A 22 kg battery stands on the steel deck of a mobile robot and must neither slide nor jump. Three of these hold it, one on each long side and one behind; a mast blocks the front. Taking the foot of the battery's side as datum, the case is 276 mm high, and a soft pad that needs 4 mm of height lies on its top edge. The deck has two tapped M5 holes for each piece, 40 mm apart and 22 mm out from the case. Behind the battery, a charging plug begins 44 mm from the piece's centre line. Hard braking pushes the battery with 110 N at half its height. With 1,200 machines a year, that makes 3,600, in a dry compartment.

One shape serves all three places: a Z-shaped bracket with a foot on the deck, a wall against the case and a lip over its top. It is 3 mm S235, laser-cut, folded twice and powder-coated, which needs no special tool.

The wall is 80 mm wide, because the plug behind the battery leaves 44 mm from the centre line and the bracket uses 40. The lip's underside is 280 mm above the deck, 276 for the case and 4 for the pad, and it reaches 30 mm over the battery.

The foot extends 40 mm outward, with two 5.5 mm holes in line with the deck's threads. If the whole 110 N pushes at half height, the foot is stressed most at its bolt holes: 110 × 138 / 103 mm³ = 147 MPa, against a yield of 235 MPa. Friction under the battery lowers that.

The model, in CadQuery:

```python
"""Battery bracket."""

import cadquery as cq

CLEAR = {3: 3.4, 4: 4.5, 5: 5.5, 6: 6.6, 8: 9, 10: 11}  # ISO 273 medium clearance holes
LIGHT = 3
MAST_X = 548
BATTERY = (368, MAST_X, 130, 276)  # rear, front, half width, height; GC2 case
BRACKET_HOLES = [(x, 22) for x in (-20, 20)]

PAD_GAP = 4
top = BATTERY[3] + PAD_GAP

bracket = (
    cq.Workplane("YZ")
    .moveTo(40, 0)
    .lineTo(6, 0)
    .tangentArcPoint((0, 6), relative=False)
    .lineTo(0, top - 3)
    .tangentArcPoint((-3, top), relative=False)
    .lineTo(-30, top)
    .lineTo(-30, top + LIGHT)
    .lineTo(-3, top + LIGHT)
    .tangentArcPoint((LIGHT, top - 3), relative=False)
    .lineTo(LIGHT, 6)
    .tangentArcPoint((6, LIGHT), relative=False)
    .lineTo(40, LIGHT)
    .close()
    .extrude(40, both=True)
)

holes = (
    cq.Workplane("XY")
    .pushPoints(BRACKET_HOLES)
    .circle(CLEAR[5] / 2)
    .extrude(LIGHT + 1)
)

result = bracket.cut(holes)
```
